- Carries nine cables and air hoses, each up to 10 mm thick, across the open middle of a machine, from one side housing to the other.
- Datum: the face of a vertical steel wall, and the floor.
- The wall has M5 threads at height 200: one in the middle and one 400 mm to each side.
- The housings' plates stand 1,200 mm apart. Each has a round opening with a clear bore of 72 mm, centred 83 mm from the wall and 150 mm above the floor.
- Cables are laid in from above after the machine is built, and must not slip out or chafe.
- Stay at least 50 mm above the floor.
- Indoor, with some film dust. 20 a year.

The lowest cable leaves the opening 114 mm above the floor, so the trough's floor lies just under that, at 107 mm. Cables then run straight in without climbing an edge.

One strip of 2 mm DC01, laser-cut and folded twice, does the whole job. The back stands up to 215 mm and carries the three screw holes. The bottom is 140 mm wide and reaches past the far side of the opening, at 119 mm. The front lip rises 40 mm, which holds the cables in but leaves the top open for laying them. The length is 1,190 mm, so 5 mm stays free at each housing and the piece can be fitted before or after the plates. The cables weigh little, and three screws 400 mm apart carry them easily. It is powder coated.

The part in build123d (millimetres):

```python
"""Cable trough."""

import math
from build123d import *

RIGHT, LEFT, AFT, FORE, UP, DOWN = (Vector(v) for v in ((1, 0, 0), (-1, 0, 0), (0, 1, 0), (0, -1, 0), (0, 0, 1), (0, 0, -1)))
CLEAR = {3: 3.4, 4: 4.5, 5: 5.5, 6: 6.6, 8: 9, 10: 11, 12: 13.5, 14: 15.5}
INSIDE = 600
SKIN_T = 2
SKIN_R = 2
TRAY_W, TRAY_Z, TRAY_SCREWS = 140, 105, [(x, 200) for x in (-400, 0, 400)]


def frame(origin, z_dir, x_dir=None):
    return Location(Plane(origin=origin, x_dir=x_dir, z_dir=z_dir))


def rod(d, length, at=(0, 0, 0), way=UP, mode=Mode.ADD):
    with Locations(frame(at, way)):
        Cylinder(d / 2, length, align=(Align.CENTER, Align.CENTER, Align.MIN), mode=mode)


def note(p, **feature):
    """Keeps a feature's sizes with the piece, for its drawing and its programs."""
    vars(p).setdefault("features", []).append(feature)


def finished(p):
    part = p.part
    part.features = vars(p).get("features", [])
    return part


def inset(path, by):
    """A square-cornered path, moved to its right."""
    ways = [(Vector(b) - Vector(a)).normalized() for a, b in zip(path, path[1:])]
    rights = [Vector(w.Y, -w.X) * by for w in ways]
    shifts = [rights[0], *(a + b for a, b in zip(rights, rights[1:])), rights[-1]]
    return [(x + s.X, y + s.Y) for (x, y), s in zip(path, shifts)]


def folded(p, plane, path, t, r, width):
    """Sheet of thickness t to the right of path, bent at inner radius r, and as wide as width along the plane's normal."""
    back = inset(path, t)
    with BuildSketch(mode=Mode.PRIVATE) as section:
        Polygon(*back, *path[::-1], align=None)
        for k in range(1, len(path) - 1):
            a, b, c = (Vector(q) for q in path[k - 1:k + 2])
            right_turn = (b - a).cross(c - b).Z < 0
            for corner, radius in ((back[k], r if right_turn else r + t), (path[k], r + t if right_turn else r))[::1 if right_turn else -1]:
                fillet(section.vertices().sort_by_distance(corner)[0], radius)
    extrude(plane * section.sketch, abs(width), plane.z_dir * math.copysign(1, width))
    note(p, kind="folded", plane=plane, path=path, t=t, r=r, width=width)


with BuildPart() as p:
    folded(p, Plane.YZ.offset(5 - INSIDE), [(TRAY_W, TRAY_Z + 40), (TRAY_W, TRAY_Z), (0, TRAY_Z), (0, TRAY_SCREWS[0][1] + 15)], SKIN_T, SKIN_R, 2 * INSIDE - 10)
    for x, z in TRAY_SCREWS:
        rod(CLEAR[5], SKIN_T, (x, 0, z), AFT, Mode.SUBTRACT)

result = finished(p)
```
